This is the left half of a toy dinosaur's skull, which must glow through a clear head skin and show its upper teeth bare; 100,000 are needed a year, and it must be light, because the head overhangs the feet. From the floor under the hip axis (x to the tail, y up, z out from the middle plane, in mm), it closes on a right half with a 2.0 plain hole at (-22, 82.3) and ledged holes at (-46, 81) and (-21.2, 76.7), their ledges 1.0 and 7.2 beyond the middle plane, and between the halves lies a neck 2.4 thick with 3.0 holes at the two rear places. The skin leaves room from x = -57 to -7, up to y = 93 and 15.5 out; the shut lower jaw lies along a line from (-22, 62) to (-53.5, 72.3), and a child opens the pair by hand with 4 to 30 N.

Light weight and a glowing surface call for a thin shell, so I mould it in ABS filled with phosphorescent pigment and draw it sideways from the middle plane. The wall is 1.2 mm over the cranium and 1.5 mm at the snout, where the teeth grow from it; the hollow in the cheek, 0.5 mm deep, leaves 1.0 mm. A pocket from the seam cores out the brow.

Eight teeth, 3.6 mm wide, stand 0.35 mm proud of the cheek, so they read as teeth and not as a serrated edge.

Two click pins enter the ledged holes. Each tapers from 2.0 to 1.4 mm over 6 mm and has a 0.25 mm nib, so it bends only while it passes the ledge. In the mould the nibs are undercuts, and a straight draw would tear them: a lifter must form the nib's side of each pin, and move at least 0.3 mm clear as the part is ejected. The rear one starts at the far face of the neck, on a 2.8 mm post that passes through the 3.0 mm hole. A 1 mm rib ties that post to the wall, so that the pin bends and not the post. A plain pin locates the third hole.

The part in CadQuery (millimetres):

```python
"""Skull left."""

import math
import cadquery as cq

STOUT_WALL = 1.5  # the snout's wall
BONE_WALL = 1.2
RIB = 1.0
GAP = 0.3  # from the neck to the rib that ties the click pin's post; two hollows also pass the parting plane by it
DRAFT = math.tan(math.radians(1))
LEAN = math.tan(math.radians(3))  # draft of the sculpted faces at their parting line
STEEP = math.tan(math.radians(0.6))  # draft of pins and posts
LEAD = 0.3  # lead-in of pins
PLAY = 0.15  # comes off the diameter of a plain pin
PIN_D, PIN_L = 2.0, 2.0  # plain pins only locate
POST_D = 2.8  # under a pin
CLICK_L, CLICK_TIP_D, CLICK_FOOT = 6.0, 1.4, 1.1
NIB, NIB_RAMP, NIB_LAND, NIB_NOSE = 0.25, 55, 0.15, 0.8  # height, angle of its back, and lengths of its crest and lead-in
PAST = 0.5  # a room reaches this far past its parting plane
THROUGH = 18  # ribs and posts are drawn this far, through to the wall
TIE = 5.0  # from a post to the wall beside it
EYE = (-28.6, 82.5)
EYE_HIGH = 1.3
DIMPLE_R = 2.5
DIMPLE_DEEP = 0.5
SKULL = [(-56.3, 77), (-55.6, 72.5, -55.2, 82.6, 3.9, 0.62), (-52.5, 67.5, -52, 85, 6.8, 0.66), (-46, 62.5, -46.5, 87.3, 9.6, 0.7),
         (-37, 60, -37, 88.7, 12.2, 0.72), (-28, 60, -28, 90.5, 13.9, 0.77), (-21, 61, -21, 89.4, 13.3, 0.77),
         (-16.8, 66, -16.8, 84.5, 9, 0.68), (-15, 76)]
GUM = [(-60, 79.6), (-55, 77.6), (-45, 73.3), (-37.5, 70.2), (-33, 68.9), (-29.5, 69.4), (-26, 71.3), (-22.5, 71.9), (-18, 71), (-12, 67.5)]
SKULL_BROW = [(-35, 87), (-33, 85.3, -33.2, 89.3, 10.2, 0.7), (-28.5, 84.8, -28.5, 91.4, 12.4, 0.66), (-23, 83.6, -22, 90.4, 13.2, 0.68),
              (-19.6, 81.6, -17.8, 86.4, 12.2, 0.72), (-17.3, 81.6)]
SKULL_HOLLOW, HOLLOW_DEEP = [(-50.5, 80.4), (-49.3, 81.6), (-46, 83.2), (-42, 84.5), (-38.8, 84.6), (-37.3, 82.3), (-37.4, 78.5), (-38.6, 75.5), (-41.5, 75.4),
                             (-46, 77.3), (-49.6, 79)], 0.5
BROW_POCKET = ((-25.2, 86.4), 11, 4.6, -12), 10.9  # cores out the brow: centre, length, width and angle; its height
SKULL_NOSTRIL, SKULL_EYE_D, SKULL_EYE_RING_D = (-49.5, 84.2), 10.0, 12.5
UPPER_TEETH = [(-55, 74), (-52.4, 72.4), (-49.2, 70.8), (-45.9, 69.6), (-42.6, 68.5), (-39.3, 67.3), (-36, 66.4), (-32.8, 66)]  # their tips
TOOTH_W, TOOTH_L, TOOTH_RAKE, TOOTH_PROUD, TOOTH_EDGE, TOOTH_GAP = 3.6, 6.0, 12, 0.35, 1.0, 0.8
CRANIUM = [(-35.5, 72.5), (-12, 74), (-12, 95), (-35.5, 95)]  # here the wall is light; snout and teeth are stout
TOOTH_LAND, TOOTH_LAND_HIGH = [(-54.1, 70), (-50, 70), (-50, 74.5), (-54.1, 74.5)], 4.4  # blunts the second tooth's inner edge
NECK_CLICK, NECK_PIN = (-21.2, 76.7), (-22, 82.3)  # their posts pass through the spine
SNOUT_CLICK = (-46, 81), 180, 1.0  # place, the way that its nib faces, and depth of its ledge
WEB = 1.2


def totals(steps):
    """The running total of the steps, from 0 on."""
    return [sum(steps[:k]) for k in range(len(steps) + 1)]


def spun(x, y, angle):
    """The vector (x, y) turned about Z."""
    c, s = math.cos(math.radians(angle)), math.sin(math.radians(angle))
    return cq.Vector(x * c - y * s, x * s + y * c, 0)


def closed_course(points, steps):
    """Point and direction along a smooth closed curve; steps are the runs from each point to the next."""
    spline = cq.Edge.makeSpline(points * 3 + points[:1], parameters=totals(steps * 3))
    curve, lap = spline._geomAdaptor(), sum(steps)
    return lambda t: (cq.Vector(curve.Value(lap + t)), cq.Vector(curve.DN(lap + t, 1)))


def inward(points):
    """Turns a direction along this outline into the unit normal that points into it."""
    turn = math.copysign(1, sum(p.cross(q).z for p, q in zip(points, points[1:] + points[:1])))
    return lambda way: cq.Vector(-way.y, way.x, 0).normalized() * turn


def arch(a, b, high, full, foot):
    """A section from rim a over to rim b. Fullness 0.55 is an ellipse, 0.85 nearly square."""
    a, b, up = cq.Vector(a.x, a.y, foot), cq.Vector(b.x, b.y, foot), cq.Vector(0, 0, high - foot)
    half = (b - a) * 0.5
    lean = half * min(LEAN * full * up.z / half.Length, (1 - full) * 0.8)
    rise, fall = lean + up * full, lean - up * full
    return cq.Edge.makeSpline(
        [a, a + half + up, b],
        tangents=[rise * 3.0, half * (3.0 * full), fall * 3.0],
        parameters=[0, 1, 2],
        scale=False,
    )


def pod(rows, wall=0.0, foot=0.0, depth=1.0):
    """A rounded body that stands on Z = foot, lofted from tip to tip; with wall, what lies so far inside it."""
    first, *inner, last = rows
    rim = [cq.Vector(first), *(cq.Vector(r[0], r[1], r[4] * depth) for r in inner),
           cq.Vector(last), *(cq.Vector(r[2], r[3], -r[4] * depth) for r in inner[::-1])]
    gaps = [(q - p).Length for p, q in zip(rim, rim[1:] + rim[:1])]
    steps = [(g + h) / 2 for g, h in zip(gaps, gaps[::-1])]
    course, normal = closed_course(rim, steps), inward(rim)
    marks, fulls = totals(steps), [r[5] for r in (inner[0], *inner, inner[-1])]
    stations = [(marks[k] + steps[k] * j / 3, fulls[k] + (fulls[k + 1] - fulls[k]) * j / 3) for k in range(len(rows) - 1) for j in range(3)]
    sections = []
    for t, full in [(steps[0] / 9, fulls[0]), *stations[1:], (marks[len(rows) - 1] - steps[len(rows) - 2] / 9, fulls[-1])]:
        (a, along_a), (b, along_b) = course(t), course(-t)
        high = a.z - wall * math.cos(math.atan2(along_a.z, (along_a - along_b).Length / 2))
        section = arch(a + normal(along_a) * wall, b + normal(along_b) * wall, high, full, foot)
        sections.append(cq.Wire.assembleEdges([section]))
    hide = next(face for face in cq.Solid.makeLoft(sections).Faces() if face.geomType() == "BSPLINE")
    *rims, tip_a, tip_b = sorted(hide.Edges(), key=lambda edge: edge.Center().z)
    chords = [cq.Edge.makeLine(tip.startPoint(), tip.endPoint()) for tip in (tip_a, tip_b)]
    flats = [cq.Face.makeFromWires(cq.Wire.assembleEdges(edges))
             for edges in ([tip_a, chords[0]], [tip_b, chords[1]], rims + chords)]
    return cq.Solid.makeSolid(cq.Shell.makeShell([hide, *flats])).fix()


def slab(outline, high, edge, inset=0.0, foot=0.0, levels=6):
    """A flat-topped body with a rounded edge, on a smooth outline. A point's third number widens the rounding there."""
    rim = [cq.Vector(p) for p in outline]
    steps = [(q - p).Length for p, q in zip(rim, rim[1:] + rim[:1])]
    course, normal = closed_course(rim, steps), inward(rim)
    marks = [m + s * f for m, s in zip(totals(steps), steps) for f in (0, 0.5)]
    rise, contours = high - foot, []
    for t in (k / levels for k in range(levels + 1)):
        z = foot + rise * t * (1.9 - 0.9 * t)
        points = [cq.Vector(p.x, p.y, z) + normal(way) * (inset + 1.5 * DRAFT * (z - foot) + (edge + p.z) * t ** 3) for p, way in map(course, marks)]
        contour = cq.Edge.makeSpline(points, periodic=True, parameters=[*marks, sum(steps)])
        contours.append(cq.Wire.assembleEdges([contour]))
    return cq.Solid.makeLoft(contours)


def oval(centre, length, width, angle=0):
    """The outline of a slot with round ends."""
    end = [cq.Vector((length - width) / 2, 0, 0) + spun(width / 2, 0, a) for a in (-72, -36, 0, 36, 72)]
    return [cq.Vector(centre) + spun(p.x, p.y, angle + turn) for turn in (0, 180) for p in end]


def drawn(outline, start, end, drift=(0, 0)):
    """The outline's face drawn out along Z; it drifts sideways by the draft."""
    way = cq.Vector(drift[0] * DRAFT, drift[1] * DRAFT, 1)
    face = cq.Face.makeFromWires(outline).moved(cq.Location(way * start))
    return cq.Solid.extrudeLinear(face, way * (end - start))


def above(line):
    """What lies over a line of the side view; its underside has draft."""
    outline = cq.Workplane("XY").spline(line).lineTo(line[-1][0], 110).lineTo(line[0][0], 110).close()
    return drawn(outline.val(), -2, 22, (0, 1))


def surface(body, at):
    """The plane that touches a body where a point of the side view lies on it."""
    inside = cq.Edge.makeLine(cq.Vector(*at, -5), cq.Vector(*at, 40)).intersect(body)
    point = cq.Vector(*at, max(vertex.Z for vertex in inside.Vertices()))
    hide = max(body.Faces(), key=lambda face: face.Area())
    return cq.Plane(origin=point, normal=hide.normalAt(point))


def turned(*profile):
    """A body of revolution about Z, from points of (radius, Z)."""
    return (
        cq.Workplane("XZ")
        .polyline([(0, profile[0][1]), *profile, (0, profile[-1][1])])
        .close()
        .revolve(360, (0, 0, 0), (0, 1, 0))
    )


def run(rise, angle):
    """The length along Z of a ramp that stands at this angle to it."""
    return rise / math.tan(math.radians(angle))


def rings(*levels):
    """A body through circles of (X of the centre, radius, Z)."""
    circles = [cq.Wire.makeCircle(r, cq.Vector(x, 0, z), cq.Vector(0, 0, 1)) for x, r, z in levels]
    return cq.Solid.makeLoft(circles, True)


def pin(length=PIN_L):
    """A plain pin with an eased root and a lead-in; it hangs from Z = 0."""
    r = (PIN_D - PLAY) / 2
    return turned((r + LEAD / 2, 0), (r, -LEAD / 2), (r - STEEP * length, LEAD - length), (r - LEAD, -length))


def click_pin(ledge):
    """A click pin on its post. It hangs through the mouth of its socket at Z = 0, and its nib faces +X."""
    root, r, foot = CLICK_L - ledge, CLICK_TIP_D / 2, POST_D / 2
    crest = -ledge - run(NIB, NIB_RAMP)
    return rings((0, foot + STEEP * THROUGH, root + THROUGH), (0, foot, root + CLICK_FOOT), (0, PIN_D / 2, root), (0, r, -ledge),
                 (NIB, r, crest), (NIB, r - STEEP, crest - NIB_LAND), (0, r - NIB, crest - NIB_LAND - NIB_NOSE))


def facing(at, way, z=0.0):
    return cq.Location((*at, z), (0, 0, 1), way)


def fin(a, b, start, end, thick=RIB):
    """A straight rib from a to b, with its free edge at Z = start."""
    dx, dy = b[0] - a[0], b[1] - a[1]
    return (
        cq.Workplane("XY", origin=((a[0] + b[0]) / 2, (a[1] + b[1]) / 2, start))
        .slot2D(math.hypot(dx, dy) + thick, thick, math.degrees(math.atan2(dy, dx)))
        .extrude(end - start, taper=-1)
    )


def eye(d, ring_d, high):
    """A domed eye in its lid, on the plane that touches the head."""
    return (
        cq.Workplane("XZ")
        .moveTo(0, high)
        .radiusArc((d / 2, 0), (d * d / 4 + high * high) / (2 * high))
        .sagittaArc((ring_d / 2, -0.5), 0.35)
        .lineTo(ring_d / 2 + 0.9, -2.6)
        .lineTo(0, -2.6)
        .close()
        .revolve(360, (0, 0, 0), (0, 1, 0))
    )


def skull_catches(neck):
    """Place and ledge of the skull's two click pins; the one in the neck has its mouth on the far face of the spine."""
    at, way, ledge = SNOUT_CLICK
    return [(facing(at, way), ledge), (facing(NECK_CLICK, way + 180, neck), CLICK_L)]


def skull_posts():
    neck = turned((POST_D / 2, 0), (POST_D / 2 + STEEP * THROUGH, THROUGH)).union(pin()).translate((*NECK_PIN, -WEB))
    return [click_pin(ledge).moved(place) for place, ledge in skull_catches(-WEB)] + [neck]


def skull_outside():
    dome = pod(SKULL)
    hollow = slab(SKULL_HOLLOW, 16, 0.6, -0.4, 3).mirror("XY", (0, 0, 9.5))
    nostril = cq.Workplane(surface(dome, SKULL_NOSTRIL)).workplane(offset=DIMPLE_R - DIMPLE_DEEP).sphere(DIMPLE_R)
    skull = (
        cq.Workplane(obj=dome)
        .cut(cq.Workplane(obj=hollow).cut(pod(SKULL, HOLLOW_DEEP)))
        .intersect(above(GUM))
        .union(pod(SKULL_BROW))
        .union(eye(SKULL_EYE_D, SKULL_EYE_RING_D, EYE_HIGH).val().moved(surface(dome, EYE).location))
        .cut(nostril)
    )
    for tip in UPPER_TEETH:
        root = cq.Vector(tip) + spun(0, TOOTH_L / 2, -TOOTH_RAKE)
        high = surface(dome, (root.x, root.y)).origin.z + TOOTH_PROUD
        skull = skull.union(slab(oval(root, TOOTH_L, TOOTH_W, 90 - TOOTH_RAKE), high, TOOTH_EDGE))
    return skull


def skull_room():
    cranium = drawn(cq.Wire.makePolygon(CRANIUM, close=True), -1, THROUGH, (1, 1))
    tooth_land = drawn(cq.Wire.makePolygon(TOOTH_LAND, close=True), -PAST / 2, TOOTH_LAND_HIGH, (1, -1))
    hollow = (
        cq.Workplane(obj=pod(SKULL, BONE_WALL, -PAST))
        .intersect(cranium)
        .union(pod(SKULL, STOUT_WALL, -GAP))
        .union(tooth_land)
        .union(slab(oval(*BROW_POCKET[0]), BROW_POCKET[1], BONE_WALL, foot=-GAP, levels=12))
        .union(cq.Workplane("XY", origin=(*UPPER_TEETH[0], 0)).box(8, 8, TOOTH_GAP))  # gap between the front teeth
        .cut(fin(NECK_CLICK, NECK_PIN, WEB, THROUGH))
    )
    for post in skull_posts():
        hollow = hollow.cut(post)
    # so that the pin bends, and not its post
    return hollow.cut(fin(NECK_CLICK, (NECK_CLICK[0] + TIE, NECK_CLICK[1]), WEB + GAP, THROUGH))


skull = skull_outside().cut(skull_room())

# What stands out over the parting plane.
below = cq.Workplane("XY", origin=(-35, 80, -10)).box(60, 60, 20)
for post in skull_posts():
    skull = skull.union(below.intersect(post))

result = skull
```
